A motor controller's circuit board, 26 mm wide, lies in an aluminium tray. This layer fixes it there, carries its heat into the tray and insulates it. Datum: board centre, y along the board.

- The underside is flat from y = -25.7 to 8. Beyond that it has parts and joints.
- Three soldered posts, 3.2 mm in diameter, stand 0.5 mm out of the underside at (0, -19.7), (0, -8.1) and (0, 3.5). The tray has 6 mm recesses under them.
- Two M3 holes go through the tray's floor at (0, -14) and (0, -2). Liquid resin is poured in later and must not reach them.
- Heat 15 W, with no more than 12 K across the layer.
- Supply 50 V, surges to 82 V.
- 1,600 a year.

One layer has to bond, conduct heat and insulate, so I choose solid ceramic-filled silicone of 1 W/mK, self-adhesive on both faces and die-cut from the roll with its liners.

It covers the whole flat field, 26 x 33.7 mm with rounded corners. Less the holes, that is 803 mm². At 0.5 mm thick its resistance is 0.0005 / (1 x 0.000803) = 0.62 K/W, so 15 W costs 9 K. A layer of 1 mm would cost 19 K and miss the limit.

Three 5.4 mm holes clear the posts and their solder. The posts end level with the tape's lower face, over the tray's recesses, so they touch no metal.

There is no hole over the two screw threads. The tape covers them, and at least 1 mm of bonded land round each keeps the resin out.

The model, in CadQuery:

```python
"""Thermal tape. Under the transistors, punched for the joints of the three phase posts."""

import cadquery as cq

ESC_W = 26
PHASE_Y = (-19.7, -8.1, 3.5)
TRAY_WELL_Y = 8
TRAY_R = 2.2
PAD_T, PAD_Y, TAPE_HOLE = 0.5, -25.7, 5.4
ESC_PHASES = [(0, y) for y in PHASE_Y]

tape = (
    cq.Workplane("XY")
    .center(0, (PAD_Y + TRAY_WELL_Y) / 2)
    .rect(ESC_W, TRAY_WELL_Y - PAD_Y)
    .extrude(PAD_T)
    .edges("|Z")
    .fillet(TRAY_R)
)
holes = cq.Workplane("XY").pushPoints(ESC_PHASES).circle(TAPE_HOLE / 2).extrude(PAD_T)

result = tape.cut(holes)
```
